Housing for one driven wheel of a small robot. It joins gearbox, wheel axle and a rocking frame. Datum: wheel axis at the gearbox flange, z outward, x rearward.

- Gearbox: 30 mm pilot 2.5 mm long, four M3 threads on a 46 mm circle at 45 degrees.
- Axle: two 6001 bearings (28 x 8 mm) at z = 15 to 23 and 27 to 35, held both ways.
- Frame plate: lies 7 mm above the axis, from x = 30 rearward. At x = 38 and 63 it has M5 screws at z = 12.5 and 29.5, and a 4 mm dowel at z = 21.
- Pivot: a 10 mm bush, pressed in from outside at x = 75 on the axis height.
- A sheet guard, on two M3 screws at x = ±10, z = 25, 21 mm above the axis.
- Loads: up to 90 N on the wheel at z = 55; 2.5 N m.
- Room: a block on the body stands at z = 39.2, with the bush's 1 mm flange before it; chassis 23 mm below the axis in a channel from x = -25 to 25, and 21.5 mm below it elsewhere, coming 1.4 mm nearer.

One left, one right per robot, 4,000 a year.

Alignment governs this piece: the gearbox shaft and the axle have to share a line. So the 30 mm pilot and the 28 mm bearing seats are bored from the gearbox side in one set-up, in 6061-T6 square bar. A 3 mm lip with a 24 mm opening stops the outer bearing, and a circlip groove at z = 15 holds the inner one.

The housing is 42 mm square, which puts its top at the guard's height and leaves 2 mm to the chassis, enough for the 1.4 mm of movement. A tail 14 mm thick reaches back to x = 84. Its top meets the frame plate, and it holds the M5 threads, dowels and bush. An 8.5 mm radius joins it to the housing.

The section is symmetrical about the axis height, with guard threads above and below and tail holes right through. Turned over, the same piece fits the other side. Gearbox screws enter from the outer face in 4 mm deep counterbores, clear of the wheel.

CAD program (CadQuery, mm):

```python
"""Drive bracket."""

import math
import cadquery as cq

BEARING_D = 28
BEARING_W = 8
BEARING_LIP_D = 24
SPACER_L = 4
SEAT_D = BEARING_D + 0.01
MOTOR_PCD = 46
SPIGOT_D = 30
PILOT_DEPTH = 3
BRACKET_Y, BRACKET_L, BRACKET_HALF, BRACKET_LIP = 120, 38, 21, 3
TAIL_L, TAIL_T, TAIL_ROOT_R, BRACKET_CORNER = 84, 14, 8.5, 2
TAIL_HOLE_X, TAIL_HOLE_Y, TAIL_HOLE_PITCH = (38, 63), 141, 17
OUTER_BEARING_Y = BRACKET_Y + BRACKET_L - BRACKET_LIP - BEARING_W
INNER_BEARING_Y = OUTER_BEARING_Y - SPACER_L - BEARING_W
CIRCLIP_GROOVE_D = 29.4
CIRCLIP_GROOVE_W = 1.3
DOWEL_D = 4
DOWEL_GRIP = 0.02
COUNTERBORE = (6, 4)
GUARD_SCREW_BACK = 13
GUARD_PITCH = 20
GUARD_THREAD = 7
PIVOT_X = -75
BUSH_D = 10
CLEAR = {3: 3.4, 4: 4.5, 5: 5.5}
PITCH = {3: 0.5, 4: 0.7, 5: 0.8}


def polar(radius, angle, centre=(0, 0)):
    return centre[0] + radius * math.cos(math.radians(angle)), centre[1] + radius * math.sin(math.radians(angle))


def lean(height, draft):
    return height * math.tan(math.radians(draft))


GUARD_HOLES = [(-GUARD_SCREW_BACK, s * GUARD_PITCH / 2) for s in (1, -1)]
MOTOR_HOLES = [polar(MOTOR_PCD / 2, 45 + 90 * k) for k in range(4)]


def turned(profile):
    """A solid of revolution about Z from (diameter, z) corners."""
    return cq.Workplane("XZ").polyline([(d / 2, z) for d, z in profile]).close().revolve(360, (0, 0), (0, 1))


def tapped_hole(size, thread):
    """A blind metric thread down from z = 0, drilled three pitches deeper."""
    drill = size - PITCH[size]
    depth = thread + 3 * PITCH[size]
    return turned([(0, 0), (size, 0), (size, -thread), (drill, -thread), (drill, -depth),
                   (0, -depth - lean(drill / 2, 20))])


def drive_bracket_body():
    """The bearing housing with its tail; it is the same both ways up, so one piece serves left and right."""
    housing = (
        cq.Workplane("XY")
        .box(2 * BRACKET_HALF, 2 * BRACKET_HALF, BRACKET_L, centered=(True, True, False))
        .edges("|Z")
        .fillet(BRACKET_CORNER)
    )
    tail = (
        cq.Workplane("XY")
        .box(TAIL_L, TAIL_T, BRACKET_L, centered=(False, True, False))
        .edges("|Z and >X")
        .fillet(BRACKET_CORNER)
    )
    roots = cq.selectors.BoxSelector(
        (BRACKET_HALF - 1, -TAIL_T / 2 - 1, 0), (BRACKET_HALF + 1, TAIL_T / 2 + 1, BRACKET_L)
    )
    return housing.union(tail).edges("|Z").edges(roots).fillet(TAIL_ROOT_R)


groove = INNER_BEARING_Y - BRACKET_Y
top = cq.Workplane("XY", origin=(0, 0, BRACKET_L))
underside = cq.Workplane("XZ", origin=(0, -TAIL_T / 2, 0))

part = drive_bracket_body()
part = part.cut(
    turned([(0, 0), (SPIGOT_D + 1, 0), (SPIGOT_D, 0.5), (SPIGOT_D, PILOT_DEPTH), (SEAT_D + 1, PILOT_DEPTH),
            (SEAT_D, PILOT_DEPTH + 0.5), (SEAT_D, BRACKET_L - BRACKET_LIP), (BEARING_LIP_D, BRACKET_L - BRACKET_LIP),
            (BEARING_LIP_D, BRACKET_L), (0, BRACKET_L)])
)
part = part.cut(
    cq.Workplane("XY", origin=(0, 0, groove - CIRCLIP_GROOVE_W)).circle(CIRCLIP_GROOVE_D / 2).extrude(CIRCLIP_GROOVE_W)
)
part = part.copyWorkplane(top).pushPoints(MOTOR_HOLES).cboreHole(CLEAR[3], *COUNTERBORE)
part = part.copyWorkplane(top).pushPoints([(-PIVOT_X, 0)]).cskHole(BUSH_D, BUSH_D + 1, 90)
for step, d in ((-0.5, 5), (0, DOWEL_D - DOWEL_GRIP), (0.5, 5)):
    z = TAIL_HOLE_Y - BRACKET_Y + step * TAIL_HOLE_PITCH
    part = part.copyWorkplane(underside).pushPoints([(x, z) for x in TAIL_HOLE_X]).hole(d, TAIL_T)
for back, x in GUARD_HOLES:
    for s in (1, -1):
        part = part.cut(
            tapped_hole(3, GUARD_THREAD)
            .rotate((0, 0, 0), (1, 0, 0), -s * 90)
            .translate((x, s * BRACKET_HALF, BRACKET_L + back))
        )

result = part
```
